Enclose a belt drive and carry its output wheel. Origin: the motor axis; z forward, x toward the wheel.

- The arm's base ends at z = 10, with a tongue 5.36 wide and 3.5 high from x = 9.8 to 26.7 and M3 threads at x = 16.5 and 24. A spring leg stands to z = 10.9 at (-2.4, -11).
- The belt runs from z = 10.3 to 16.3, 9.7 across at the motor and 16.0 at the wheel's axis, x = 37.87. The pulleys end at z = 16.5 and 16.8.
- To fit the belt, this piece moves 1 mm inward, then up to 0.4 mm outward to tension it with 26 N.
- Two wheel bearings, 10 outside and 4 wide with 11.6 x 0.8 flanges, have their outer faces at z = 17 and 31.1.
- The wheel's hollow is 15 mm wide, from z = 20.2 to 31.6. The lens pushes the wheel with 17 N at z = 31.

Outdoors; 500 a year.

The wheel's load acts far forward, so the bearings should follow it. A 14 mm nose reaches into the wheel's hollow with 0.5 mm of clearance. The front bearing's centre is then 1.9 mm from the load, which puts 17 × 12 / 10.1 = 20 N on it.

Both bearings slide into one 10.01 mm bore, cut in the same set-up as belt track and groove, so the shaft stands square to the belt. Their flanges bear on the bore's two ends and hold the shaft both ways. The piece is milled from 6061 and anodised.

The body is 8 mm thick. Its belt track is 7 mm deep under a 1 mm wall, with an island between the strands that holds the loop open while the cover goes on. A curved hollow clears the spring's leg and saves weight.

A 5.4 mm groove slides on the tongue, and the two 3.4 mm screw slots allow the 1.4 mm of travel. The screw heads sink into the face.

CAD program (CadQuery, mm):

```python
"""Arm cover."""

import math
import cadquery as cq

LEAD = 0.3  # lead-in on bores and shaft ends
BELT_PITCH, BELT_TEETH, MOTOR_TEETH, WHEEL_TEETH = 2, 57, 14, 24
MOTOR_PITCH_R, WHEEL_PITCH_R = (teeth * BELT_PITCH / math.tau for teeth in (MOTOR_TEETH, WHEEL_TEETH))
BELT_SPAN = BELT_PITCH * (BELT_TEETH - (MOTOR_TEETH + WHEEL_TEETH) / 2) / 2
ARM_L = round(BELT_SPAN - (WHEEL_PITCH_R - MOTOR_PITCH_R) ** 2 / (2 * BELT_SPAN), 2)
BEARING_FLANGE_T, END_FLOAT = 0.8, 0.1
COVER_Z = 10
COVER_FACE = 18
COVER_HUB_W = 30
COVER_END_W = 21
COVER_EDGE = 1
NOSE_D, NOSE_FOOT = 14, 1
POCKET_Z, POCKET_HUB_D, POCKET_END_D = 17, 13.6, 16.6
ISLAND = ((11.5, 7.8), (24.7, 9))  # between the belt's spans, as (x, diameter)
HOLLOW_R, HOLLOW_W, HOLLOW_ANGLE = 10.5, 4.6, 200  # lightens the cover and clears the spring's leg
TONGUE_XS = (12.5, 24)
TONGUE_W = 5.4
TONGUE_H = 3.5
TONGUE_GAP = 0.2
SLIDE_IN, SLIDE_OUT = 1, 0.4
ARM_SCREW_XS, ARM_SCREW_Z, ARM_SLOT_W, ARM_SINK_W = (16.5, 24), 16.2, 3.4, 6.2
REAR_BEARING = (5, 10, 4)
FRONT_BEARING = (4, 10, 4)
WHEEL_FLANGE_ROOM_D = 11.8
FRONT_BEARING_Z = 27.1
WHEEL_SEAT_D = REAR_BEARING[1] + 0.01  # H7: the outer rings slide in, and their flanges hold the shaft both ways
SHIM_Z = FRONT_BEARING_Z + FRONT_BEARING[2]
NOSE_END = SHIM_Z - BEARING_FLANGE_T - END_FLOAT


def polar(r, degrees):
    return r * math.cos(math.radians(degrees)), r * math.sin(math.radians(degrees))


def two_rounds(z, near, far):
    """Two circles on the x axis, each (x, diameter), with their outer tangents."""
    (x0, d0), (x1, d1) = near, far
    turn = math.degrees(math.acos((d0 - d1) / 2 / (x1 - x0)))
    (ax, ay), (bx, by) = polar(d0 / 2, turn), polar(d1 / 2, turn)
    return (
        cq.Workplane("XY", origin=(0, 0, z))
        .moveTo(x0 + ax, ay)
        .threePointArc((x0 - d0 / 2, 0), (x0 + ax, -ay))
        .lineTo(x1 + bx, -by)
        .threePointArc((x1 + d1 / 2, 0), (x1 + bx, by))
        .close()
    )


def cover_outline():
    corner = lambda flats, k: polar(flats / 2 / math.cos(math.pi / 8), 45 * k + 22.5)
    end = [corner(COVER_END_W, k) for k in (-2, -1, 0, 1)]
    points = [*[(ARM_L + x, y) for x, y in end], *[corner(COVER_HUB_W, k) for k in (2, 3, 4, 5)]]
    return cq.Workplane("XY", origin=(0, 0, COVER_Z)).polyline(points).close()


def belt_room():
    return two_rounds(COVER_Z, (0, POCKET_HUB_D), (ARM_L, POCKET_END_D))


def cover_hollow():
    start, end = 180 - HOLLOW_ANGLE / 2, 180 + HOLLOW_ANGLE / 2
    inner, outer = HOLLOW_R - HOLLOW_W / 2, HOLLOW_R + HOLLOW_W / 2
    (sx, sy), (ex, ey) = polar(HOLLOW_R, start), polar(HOLLOW_R, end)
    (sdx, sdy), (edx, edy) = polar(HOLLOW_W / 2, start - 90), polar(HOLLOW_W / 2, end + 90)
    return (
        cq.Workplane("XY", origin=(0, 0, COVER_Z))
        .moveTo(*polar(outer, start))
        .threePointArc((-outer, 0), polar(outer, end))
        .threePointArc((ex + edx, ey + edy), polar(inner, end))
        .threePointArc((-inner, 0), polar(inner, start))
        .threePointArc((sx + sdx, sy + sdy), polar(outer, start))
        .close()
    )


def cover_slot(z, xs, width):
    """A slot over those places on the base, longer by the cover's travel."""
    return two_rounds(z, (xs[0] - SLIDE_OUT, width), (xs[-1] + SLIDE_IN, width))


def cylinder(z, d, height):
    """A cylinder on the wheel's axis."""
    return cq.Workplane("XY", origin=(ARM_L, 0, z)).circle(d / 2).extrude(height)


cover = cover_outline().extrude(COVER_FACE - COVER_Z).edges("<Z").chamfer(COVER_EDGE)
cover = cover.union(cylinder(COVER_FACE, NOSE_D, NOSE_END - COVER_FACE))
cover = cover.edges("%CIRCLE").edges("<Z").fillet(NOSE_FOOT)

# The belt's track holds its loop open while the cover goes on
pocket_depth = POCKET_Z - COVER_Z
track = belt_room().extrude(pocket_depth).cut(two_rounds(COVER_Z, *ISLAND).extrude(pocket_depth))
cover = cover.cut(track).cut(cover_hollow().extrude(pocket_depth))

# One bore for both of the wheel's bearings
cover = cover.cut(
    cylinder(POCKET_Z, WHEEL_SEAT_D, NOSE_END - POCKET_Z)
    .union(cylinder(POCKET_Z, WHEEL_FLANGE_ROOM_D, BEARING_FLANGE_T))
)
cover = (
    cover.edges("%CIRCLE")
    .filter(lambda e: abs(e.radius() - WHEEL_SEAT_D / 2) < 1e-4)
    .chamfer(LEAD)
)

# Groove for the tongue and slots for the two screws
cover = cover.cut(cover_slot(COVER_Z, TONGUE_XS, TONGUE_W).extrude(TONGUE_H + TONGUE_GAP))
cover = cover.cut(cover_slot(ARM_SCREW_Z, ARM_SCREW_XS, ARM_SINK_W).extrude(COVER_FACE - ARM_SCREW_Z))
for x in ARM_SCREW_XS:
    cover = cover.cut(cover_slot(COVER_Z, [x], ARM_SLOT_W).extrude(COVER_FACE - COVER_Z))

result = cover
```
